This beam closes one end of a wheeled floor frame and carries a castor near each of its own ends. Measured from its middle, two 40 x 40 mm long beams butt square against one side at ±110 mm, and two braces meet that side at 45° at ±320 mm; their brackets take M6 screws at ±154 and ±411 mm. The castors sit at ±460 mm in saddles 64 mm long, whose 40.1 mm wide channels straddle the beam from below and are screwed to both sides at mid-height, at ±442 and ±478 mm. One castor may carry the whole loaded machine, 750 N, in a parlour that is hosed down daily, and the frame must pass a 1.2 m gate. We need 20 a year.

The saddles and the long beams fix a 40 mm square, and screws are wanted at many places on both sides. A slotted 6063-T6 profile gives that with no drilling: the nuts slide in and can be shifted while the frame is squared up. The only operation is a square saw cut at each end.

The length is 1000 mm. The saddles end at ±492, so 8 mm of beam stands past each, and the gate keeps 172 mm of room even with the castors swivelled out.

The profile has slots on three sides. The closed side goes on top, where washing water and dirt would otherwise collect.

Leaving the braces out of account, 750 N acts 330 mm outside the long beam: 248 N m. The section modulus is about 5500 mm³, so the stress is 45 MPa, well under the alloy's yield.

CAD program (FreeCAD, mm):

```python
"""Cross beam."""

import math
import FreeCAD as App
import Part
from FreeCAD import Vector

X = Vector(1, 0, 0)
PROFILE, PROFILE_R, PROFILE_SKIN, PROFILE_BORE = 40, 1.5, 2, 6.8
SLOT, SLOT_LIP, SLOT_ROOM, SLOT_SHOULDER, SLOT_DEEP = 8.2, 4.5, 20.4, 7.2, 12.2
CORNER_VOID = 5.5
FRAME_W = 1000


def outline(points, x=0):
    """A face across the beam at x, from rounded corners (y, z, radius)."""
    corners = [Vector(x, p[0], p[1]) for p in points]
    arcs = []
    for i, corner in enumerate(corners):
        r = points[i][2]
        back = (corners[i - 1] - corner).normalize()
        ahead = (corners[(i + 1) % len(corners)] - corner).normalize()
        half_angle = back.getAngle(ahead) / 2
        reach = r / math.tan(half_angle)
        start, end = corner + back * reach, corner + ahead * reach
        middle = corner + (back + ahead).normalize() * (r / math.sin(half_angle) - r)
        arcs.append((start, middle, end))
    edges = []
    for i, (start, middle, end) in enumerate(arcs):
        edges.append(Part.Arc(start, middle, end).toShape())
        edges.append(Part.LineSegment(end, arcs[(i + 1) % len(arcs)][0]).toShape())
    return Part.Face(Part.Wire(edges))


def profile_corners():
    """The outline of the profile and its voids; the closed side looks toward +z."""
    h, lip, room = PROFILE / 2, SLOT / 2, SLOT_ROOM / 2
    floor = room - (SLOT_DEEP - SLOT_SHOULDER)
    side = [(room, h - SLOT_SHOULDER, 0.5), (floor, h - SLOT_DEEP, 0.5)]
    half = [(lip, h, 0.5), (lip, h - SLOT_LIP, 0.5), (room, h - SLOT_LIP, 0.5), *side]
    mirrored = lambda points: points + [(-x, y, r) for x, y, r in points[::-1]]
    turned = lambda points, k: points if k == 0 else turned([(-y, x, r) for x, y, r in points], k - 1)
    outer = [(-h, h, PROFILE_R)] + [p for k in (1, 2, 3) for p in turned(mirrored(half) + [(-h, h, PROFILE_R)], k)]
    a, b = h - PROFILE_SKIN - CORNER_VOID, h - PROFILE_SKIN
    voids = [mirrored([(room, b, 0.5), *side])] + [turned([(a, a, 1), (b, a, 1), (b, b, 1), (a, b, 1)], k) for k in range(4)]
    return outer, voids


length = FRAME_W

outer, voids = profile_corners()
beam = outline(outer, -length / 2).extrude(X * length)
for void in voids:
    beam = beam.cut(outline(void, -length / 2).extrude(X * length))
beam = beam.cut(Part.makeCylinder(PROFILE_BORE / 2, length, Vector(-length / 2, 0, 0), X))

result = beam
Part.show(result)
```
